Where the flat left side panel of a robot's base meets the cover that wraps its nose, a rounded edge is needed to close the corner and support both sheets. Coordinates are x rearward from midway between the axles, y to the right and z from the floor.

The base's side outline has its front at x -250, its underside at z 37 and its top at z 227. The radii are 92 at the upper front corner and 14 at the lower. The side face is at y -195. Both sheets are 3 thick and flush with the outer surfaces. The side panel's edge stays 13.2 inside the outline, and the cover's edge is at y -181.8. On the underside the cover ends at x -232.8. At x 0 another edge piece continues the line. A 42 mm axle housing passes at x -187, z 72.5; its flange, 58 in diameter, ends at y -182. Shoes and door frames will knock this edge; 40 a year are needed.

The edge curves in two directions at once round the nose, which no bent strip follows well. At 40 a year it is printed in PA12, which is tough enough for knocks, and then painted.

The piece is a C that follows the outline from x 0 round the nose and back. Its outside is a quarter round of 13 radius, which fills the space between the two sheets and leaves 0.2 at each. The inside is hollowed to a 6 mm wall, so the corner that gets hit is the thickest part.

Two lips, each 7 wide and 3 thick, reach under the sheets. One gives the side panel a bonding surface, and the other carries the cover's edge so that it can't be pushed in. Both lie one sheet thickness below the surface, which makes the joints flush.

A notch 45 wide in the side panel's lip leaves 1.5 to the axle housing's 42 mm nose. The housing's flange comes closer: its lowest point is at z 43.5, only 0.5 above the cover's lip. No cover lies on the lip there, so a print that touches can be filed.

The model, in CadQuery:

```python
"""Nose bead left."""

import cadquery as cq

SKIN = 3
BEAD = 13
LIP = 7
CORNER = BEAD + 1
BASE_FRONT, BASE_HALF, BASE_LOW, BASE_TOP, NOSE_R = -250, 195, 37, 227, 92
BEAD_SPLIT = 0  # each side's bead is two prints
AXLE_X = 187
WHEEL_R = 72.5
NOSE_D = 42
FAR = 1500


def base_slab(inset, start, end, edge=0):
    """The nose's side outline, moved inward, between two distances left of the middle, with its outer edge rounded."""
    slab = (
        cq.Workplane("XZ", origin=(0, -start, 0))
        .moveTo(BASE_FRONT + inset, BASE_LOW + inset)
        .rect(BEAD_SPLIT - BASE_FRONT - inset, BASE_TOP - BASE_LOW - 2 * inset, centered=False)
        .extrude(end - start)
        .edges("<X and >Z")
        .fillet(NOSE_R - inset)
    )
    if inset < CORNER:
        slab = slab.edges("<X and <Z").fillet(CORNER - inset)
    if edge:
        slab = slab.faces("<Y").edges("not >X").fillet(edge)
    return slab


flat, root = BASE_HALF - BEAD, BASE_HALF - BEAD - LIP

# The rounded bead
bead = base_slab(0, flat - 3 * BEAD, BASE_HALF, BEAD)
bead = bead.cut(cq.Workplane("XZ").rect(FAR, FAR).extrude(flat))

# A lip under the side panel and one under the cover
bead = (
    bead.union(base_slab(SKIN, root, flat))
    .cut(base_slab(2 * SKIN, 0, BASE_HALF - 2 * SKIN, BEAD - 2 * SKIN))
    .cut(base_slab(BEAD, BASE_HALF - SKIN, FAR))
    .cut(base_slab(BEAD + LIP, 0, FAR))
)

# Wheel notch
r = NOSE_D / 2 + 1.5
notch = (
    cq.Workplane("XZ", origin=(0, -flat, 0))
    .moveTo(-AXLE_X - r, BASE_LOW + BEAD)
    .rect(2 * r, WHEEL_R + r - BASE_LOW - BEAD, centered=False)
    .extrude(2 * BEAD)
)

result = bead.cut(notch)
```
